At the top of a repair stand's 35 mm aluminium mast, this body carries a horizontal arm that can be turned about its own axis and locked. From the point where the two axes cross, the mast has a 10.6 mm hole along the arm's axis and 5.3 mm holes 20 mm above and below; in front, a cup with a 58.2 mm bore narrowing by 2 degrees a side runs on the body and locks by 36 face teeth with 45 degree flanks, pitch plane 33.15 mm out, and behind, a thrust bearing of 24 x 9 mm seats 21.5 mm out under a 68 mm cover. An M10 bolt through everything pulls cup and bearing together with up to 4.2 kN, the bicycle adds 95 N m of bending on the mast and 80 N m of twist about the arm, and 20,000 a year are needed for outdoor use.

Bending on the mast governs. The 80 N m of twist about the arm bends the mast too, sideways, and with the 95 N m makes 124 N m. A sleeve 76 mm long spreads it: 124 N m over 76 mm is at least 1.63 kN at each end. Moulding draft would leave the sleeve loose at its ends, so the bore is milled straight to 35.15 mm.

The rest is moulded in PA6-GF30, which can form teeth, pocket and bosses in one piece. A ring of 29 mm radius and 4.5 mm wall guides the cup and carries the 36 teeth on its end. At 26.6 mm mean radius, 4.2 kN on 45 degree flanks holds 112 N m, above the 80 N m asked.

The bolt's pull must pass round the mast from bearing to teeth. Two 2.2 mm ribs, 7 mm above and below the axis, lead it there. Elsewhere the body is cored to walls of about 3 mm.

Two M5 bolts through the mast's 5.3 mm holes fix it, with lock nuts held in hexagonal traps. The bearing's pocket is 24.3 mm wide, so the loose race can turn.

The model, in FreeCAD:

```python
"""Clutch body."""

from math import cos, radians, sin, tan

import FreeCAD as App
import Part
from FreeCAD import Vector

DRAFT = 0.6  # moulded walls
CAST_DRAFT = 2  # taper of the ring, as in the die-cast cup that runs on it
PLAY = 0.3  # between sliding pieces
INNER_D = 35
BODY_R, BODY_HALF, BODY_WALL, BODY_SLEEVE_R, BODY_SLEEVE_HALF = 34.5, 23.5, 3, 22, 38
BODY_BORE = 35.15  # machined straight, so that its ends carry the bicycle's moment into the mast
RING_R = 29
RING_WALL = 4.5
TEETH, TOOTH_FLANK, TOOTH_TIP, TOOTH_ROOT = 36, 45, 0.65, 0.85  # heights from the pitch plane
BODY_SCREW_Z = 20
BODY_SCREW_HOLE = 5.3
BOSS_D = 11
TRAP_D = 13
TRAP_LEN = 4.5
BODY_RIB_Z, BODY_RIB_T = 7, 2.2  # ribs that lead the draw bolt's force round the mast
BEARING_D, BEARING_H, POCKET_WALL = 24, 9, 2.6  # thrust ball bearing 51100, in a pocket that the cover closes
SEAT_X = 21.5
SEAT_RELIEF, SEAT_RELIEF_Y = (11, 3.5), 9.3
CUP_PLATE = 4.5
ARM_ROOT = 38.5
ROD_D = 10
BOSS_OUT = SEAT_X + BEARING_H + PLAY - BODY_HALF
TEETH_X = ARM_ROOT - CUP_PLATE - TOOTH_ROOT


def slope(length, angle=DRAFT):
    return length * tan(radians(angle))


def both_sides(half):
    """An outline from its upper half."""
    return [*half, *((u, -v) for u, v in reversed(half))]


def closed(points):
    return Part.makePolygon([*points, points[0]])


BODY_SCREWS = [-BODY_SCREW_Z, BODY_SCREW_Z]


def about_x(*points):
    """A solid about X from its (radius, length) corners."""
    profile = Part.Face(closed([Vector(x, 0, -r) for r, x in points]))
    return profile.revolve(Vector(0, 0, 0), Vector(1, 0, 0), 360)


def drafted_pin(r, x, length, z=0):
    """A round piece along X that starts at x with radius r and widens from there."""
    return Part.makeCone(r, r + slope(abs(length)), abs(length), Vector(x, 0, z), Vector(length, 0, 0))


def face_teeth(inner):
    """Radial teeth about X that point along +X; their pitch plane is x = 0."""
    outer, half = RING_R + 2, 90 / TEETH

    def outline(height):
        inset = slope(height, TOOTH_FLANK) / cos(radians(half))
        corners = both_sides([(r, slope(r, half) - inset) for r in (outer, inner)])
        return closed([Vector(height, y, z) for y, z in corners])

    tooth = Part.makeLoft([outline(-TOOTH_ROOT), outline(TOOTH_TIP)], True, True)
    teeth = [tooth.rotated(Vector(0, 0, 0), Vector(1, 0, 0), i * 360 / TEETH) for i in range(TEETH)]
    return Part.makeCompound(teeth)


def journal_r(x):
    return RING_R - slope(x - BODY_HALF, CAST_DRAFT)


def body_coring():
    """The rooms of the clutch body: one from the rear, and one inside and one outside the ring from the front."""
    inner, web, tip = BODY_R - BODY_WALL - 0.3, 7, TEETH_X + TOOTH_TIP
    mouth, sleeve = RING_R - RING_WALL, INNER_D / 2 + BODY_WALL + 0.3
    rooms = about_x((0, -BODY_HALF), (inner, -BODY_HALF), (inner - slope(BODY_HALF + web), web), (0, web))
    sleeve_sides = both_sides([(0, sleeve), (web, sleeve + slope(web))])
    sleeve_face = Part.Face(closed([Vector(x, y, -BODY_R) for x, y in sleeve_sides]))
    rooms = rooms.cut(sleeve_face.extrude(Vector(0, 0, 2 * BODY_R)))
    rooms = rooms.fuse(about_x((0, web + BODY_WALL), (mouth - 0.25, web + BODY_WALL), (mouth, tip), (0, tip)))
    rooms = rooms.fuse(about_x((RING_R + 0.15, web + BODY_WALL), (inner + 0.1, web + BODY_WALL), (inner + 0.25, BODY_HALF), (RING_R, BODY_HALF)))
    rooms = rooms.cut(Part.makeCylinder(sleeve, 2 * BODY_R, Vector(0, 0, -BODY_R)))
    rib = both_sides([(-BODY_HALF, BODY_RIB_T / 2), (web, BODY_RIB_T / 2 + slope(BODY_HALF + web))])
    for z in (-BODY_RIB_Z, BODY_RIB_Z):
        rib_face = Part.Face(closed([Vector(x, -BODY_R, z + v) for x, v in rib]))
        rooms = rooms.cut(rib_face.extrude(Vector(0, 2 * BODY_R, 0)))
    return rooms


def hexagon(x, z, apothem):
    r = apothem / cos(radians(30))
    return closed([Vector(x, r * cos(radians(a)), z + r * sin(radians(a))) for a in range(0, 360, 60)])


def slot(x, y, inset=0):
    length, width = SEAT_RELIEF
    half, r = (length - width) / 2, width / 2 - inset
    a, b = Vector(x, y + r, -half), Vector(x, y + r, half)
    c, d = Vector(x, y - r, half), Vector(x, y - r, -half)
    return Part.Wire([
        Part.LineSegment(a, b).toShape(),
        Part.Arc(b, Vector(x, y, half + r), c).toShape(),
        Part.LineSegment(c, d).toShape(),
        Part.Arc(d, Vector(x, y, -half - r), a).toShape(),
    ])


end_r, root, tip, pocket = BODY_R - 0.4, TEETH_X - TOOTH_ROOT, TEETH_X + TOOTH_TIP, (BEARING_D + PLAY) / 2
body = about_x((0, -BODY_HALF), (end_r, -BODY_HALF), (BODY_R, 0), (end_r, BODY_HALF), (RING_R, BODY_HALF), (journal_r(root), root), (0, root))
teeth = about_x((0, root), (journal_r(root), root), (journal_r(tip) - 0.3, tip), (0, tip)).common(
    face_teeth(RING_R - RING_WALL - 1.5).translated(Vector(TEETH_X, 0, 0))
)
body = body.fuse(teeth).cut(body_coring())

sleeve_ends = Part.makeCylinder(BODY_SLEEVE_R, 2 * BODY_SLEEVE_HALF, Vector(0, 0, -BODY_SLEEVE_HALF))
sleeve_ends = sleeve_ends.makeChamfer(1, [e for e in sleeve_ends.Edges if isinstance(e.Curve, Part.Circle)])
sleeve_ends = sleeve_ends.cut(
    Part.makeCylinder(BODY_R - 1.5, 2 * BODY_HALF, Vector(-BODY_HALF, 0, 0), Vector(1, 0, 0))
)
body = body.fuse(sleeve_ends)

# bearing pocket and bolt bosses
body = body.fuse(drafted_pin(pocket + POCKET_WALL, -BODY_HALF - BOSS_OUT, BODY_HALF))
for z in BODY_SCREWS:
    body = body.fuse(drafted_pin(BOSS_D / 2, -BODY_HALF - BOSS_OUT, BODY_HALF, z))

# nut traps
for z in BODY_SCREWS:
    body = body.fuse(drafted_pin(TRAP_D / 2, SEAT_X + TRAP_LEN, -BODY_HALF / 2, z))
for z in BODY_SCREWS:
    nut = Part.makeLoft(
        [
            hexagon(SEAT_X, z, 4.05),  # nut ISO 7040 M5
            hexagon(SEAT_X + TRAP_LEN, z, 4.05 + slope(TRAP_LEN)),
        ],
        True,
        True,
    )
    body = body.cut(nut)

body = body.cut(drafted_pin(pocket, -SEAT_X, -BODY_HALF))
for y in (-SEAT_RELIEF_Y, SEAT_RELIEF_Y):
    relief = Part.makeLoft(  # cores out the pocket's floor beside the mast
        [slot(-SEAT_X, y), slot(-SEAT_X + BODY_WALL, y, slope(BODY_WALL))], True, True
    )
    body = body.cut(relief)
body = body.cut(Part.makeCylinder(BODY_BORE / 2, 2 * BODY_SLEEVE_HALF, Vector(0, 0, -BODY_SLEEVE_HALF)))

for side in (1, -1):
    body = body.cut(drafted_pin((ROD_D + PLAY) / 2, side * INNER_D / 3, side * BODY_HALF))
    for z in BODY_SCREWS:
        body = body.cut(drafted_pin(BODY_SCREW_HOLE / 2, side * INNER_D / 3, side * BODY_HALF, z))

result = body.removeSplitter()
Part.show(result)
```
